The fixed core of a small outrunner motor, to which everything else in the motor is fitted. z = 0 is the arm's pad.

- Pad: four M3 screws come up 4 mm, at radius 8 mm (45 and 225 degrees) and 9.5 mm (135 and 315 degrees). Between them the pad has four windows, from radius 10.5 to 17.5 mm, at 0, 90, 180 and 270 degrees.
- Two ball bearings, 8 mm outside and 4 mm wide, at z = 0.3 to 4.3 and 19.5 to 23.5. Thrust pushes the lower one upward.
- The rotor's bell turns 0.25 mm above the tube and the upper bearing, with a wave washer between bell and bearing. The washer allows the length between the bearings' shoulders an error of ±0.05 mm.
- Wound stator: bore 10 mm, from z = 8.4 to 20.4, to be fixed against 0.14 N m. Its three leads must get out downward, potted in silicone that keeps them off the metal.
- The rotor's ring, 27.8 mm across, turns above z = 7.1.
- Thrust 7 N. The windings' heat must get away.
- 4,000 pieces a year.

Bearing seats decide the process: both must be round and in line to hundredths, so the base is turned from bar. Aluminium 6061 carries heat from the stator to the foot and takes the M3 threads directly.

A slim tube holds a bearing at each end. The seats are 7.99 mm for a light press, and the bore between them narrows to 6.5 mm, which leaves a shoulder for each bearing. The lower shoulder takes the thrust. The two are 15.2 mm apart, held to ±0.05 mm for the wave washer.

The tube is 9.96 mm outside, so the stator slides on with room for glue, down to a step at z = 8.4. At 0.14 N m the glue sees 28 N on 375 mm², under 0.1 MPa.

The rim matches the rotor's 27.8 mm and ends at z = 6.6, 0.5 mm below it. Four windows are milled between the screws, over the pad's. Three let air in; the leads leave by the fourth, which the silicone fills. The threads run through the full 6.6 mm.

CAD program (OpenSCAD, mm):

```openscad
// Motor base.

$fn = 96;

MOTOR_HOLES = [[8, 45], [9.5, 135], [8, 225], [9.5, 315]];  // 22-series motor face: M3 on 16 and 19
MOTOR_D = 27.8;
STATOR_BORE = 10;
STATOR_Z = [8.4, 20.4];
BEARING_D = 8;
BEARING_W = 4;
BASE_FOOT_D = 25;
BASE_FOOT_H = 3.5;
BASE_RIM_Z = [4.7, 6.6];
// the bearing tube
BASE_STEP_D = 11.4;
TUBE_TOP = 23.5;
TUBE_BORE = 6.5;
BASE_WINDOW_R = 10.4;
BASE_WINDOW_W = 5;
BASE_WINDOW_ARC = 24;
GLUE_GAP = 0.04;
BEARING_PRESS = 0.01;
LOWER_BEARING_Z = 0.3;
UPPER_BEARING_Z = TUBE_TOP - BEARING_W;
EDGE = 0.3;  // lead-in and broken edge
eps = 0.01;

function polar(r, angle) = [r * cos(angle), r * sin(angle)];

// (radius, z) points of a round piece.
TUBE_R = (STATOR_BORE - GLUE_GAP) / 2;
BASE_FOOT = [
    [BASE_FOOT_D / 2 - EDGE, 0],
    [BASE_FOOT_D / 2, BASE_FOOT_H],
    [MOTOR_D / 2, BASE_RIM_Z[0]]
];
BASE_OUTSIDE = [
    [MOTOR_D / 2, BASE_RIM_Z[1]],
    [BASE_STEP_D / 2, BASE_RIM_Z[1]],
    [BASE_STEP_D / 2, STATOR_Z[0]],
    [TUBE_R, STATOR_Z[0]],
    [TUBE_R, TUBE_TOP - EDGE],
    [TUBE_R - EDGE, TUBE_TOP]
];
SEAT_R = (BEARING_D - BEARING_PRESS) / 2;
BASE_UPPER_SEAT = [
    [SEAT_R + EDGE, TUBE_TOP],
    [SEAT_R, TUBE_TOP - EDGE],
    [SEAT_R, UPPER_BEARING_Z],
    [TUBE_BORE / 2, UPPER_BEARING_Z]
];
BASE_LOWER_SEAT = [
    [TUBE_BORE / 2, LOWER_BEARING_Z + BEARING_W],
    [SEAT_R, LOWER_BEARING_Z + BEARING_W],
    [SEAT_R, EDGE],
    [SEAT_R + EDGE, 0]
];

// A slot of width w along an arc of radius r, centred on +x.
module slot_arc(r, w, arc) {
    steps = 12;
    polygon(concat(
        [for (i = [0 : steps]) polar(r + w / 2, arc * (i / steps - 0.5))],
        [for (i = [0 : steps]) polar(r - w / 2, arc * (0.5 - i / steps))]
    ));
    for (a = [-arc / 2, arc / 2])
        rotate(a) translate([r, 0]) circle(d = w);
}

module base() {
    difference() {
        rotate_extrude()
            polygon(concat(BASE_FOOT, BASE_OUTSIDE, BASE_UPPER_SEAT, BASE_LOWER_SEAT));
        translate([0, 0, -eps])
            linear_extrude(BASE_RIM_Z[1] + 2 * eps) {
                for (a = [0 : 90 : 270])
                    rotate(a) slot_arc(BASE_WINDOW_R, BASE_WINDOW_W, BASE_WINDOW_ARC);
                for (hole = MOTOR_HOLES)
                    translate(polar(hole[0], hole[1])) circle(d = 3);
            }
    }
}

base();
```
